A stand mixer drives a pasta roller through this part, which joins the roller's shaft to the mixer's outlet. Distances run from the shaft's end towards the mixer.

- Shaft: stainless, 9.94 mm in diameter, with a 4 mm cross hole centred at -7.5 mm. At least 25 mm of it is free.
- Mixer outlet: takes a 10 mm square that occupies 9.5 to 19.5 mm. The cook pushes the attachment on without seeing the socket.
- Housing: the part passes through a 17 mm hole that ends at 9 mm.
- Torque: 5 N m, at 30 to 90 rpm, for 200 hours.
- The joint must come apart for service.
- Kitchen air and flour; never washed.
- Yearly number: 30,000.

The square and the shaft's cross hole are given, so the part is a sleeve at one end and a square at the other. I turn it from stainless 303 bar, which cuts freely and needs no plating.

The sleeve is 16 mm in diameter, which clears the housing's hole by 0.5 mm all round and leaves a 3 mm wall over the 10 mm bore. The bore is 16 mm deep and takes 14.5 mm of shaft, so the shaft never bottoms. A 4 mm hole, 7 mm from the mouth, lines up with the shaft's for a spring pin, which can be driven out for service.

The square is milled 10 mm long. In torsion it sees 5000 / (0.208 x 10³) = 24 MPa. Its end is coned at 45° down to 6 mm, so that it finds the socket unseen. The cone costs some length at the corners and leaves about 6 mm of full square.

A 0.5 mm chamfer leads the shaft into the bore.

The part in FreeCAD (millimetres):

```python
"""Coupling. z = 0 is the sleeve's mouth, at -14.5 mm in the brief's distances; z rises towards the mixer."""

from math import radians, tan
import FreeCAD as App
import Part
from FreeCAD import Vector

SHAFT_D = 10
CHAMFER, DRILL_CONE = 0.5, tan(radians(20))
COUPLING_D, COUPLING_L, COUPLING_BORE_L = 16, 34, 16
SQUARE, SQUARE_L, POINT_D = 10, 10, 6  # the square's coned point finds the socket
CROSS_PIN_D = 4
CROSS_PIN_AT = 7

bore, r, cone = SHAFT_D / 2, COUPLING_D / 2, (COUPLING_D - POINT_D) / 2

profile = [
    Vector(x, 0, z)
    for x, z in [
        (bore + CHAMFER, 0), (r, 0), (r, COUPLING_L - cone), (POINT_D / 2, COUPLING_L), (0, COUPLING_L),
        (0, COUPLING_BORE_L + bore * DRILL_CONE), (bore, COUPLING_BORE_L), (bore, CHAMFER),
    ]
]
turned = Part.Face(Part.makePolygon(profile + profile[:1])).revolve(Vector(0, 0, 0), Vector(0, 0, 1), 360)

cross_pin = Part.makeCylinder(
    CROSS_PIN_D / 2, 2 * COUPLING_D, Vector(-COUPLING_D, 0, CROSS_PIN_AT), Vector(1, 0, 0)
)

sleeve = Part.makeCylinder(r, COUPLING_L - SQUARE_L)
# square drive for the mixer's outlet
square = Part.makeBox(SQUARE, SQUARE, SQUARE_L, Vector(-SQUARE / 2, -SQUARE / 2, COUPLING_L - SQUARE_L))

result = sleeve.fuse(square).common(turned).cut(cross_pin).removeSplitter()
Part.show(result)
```
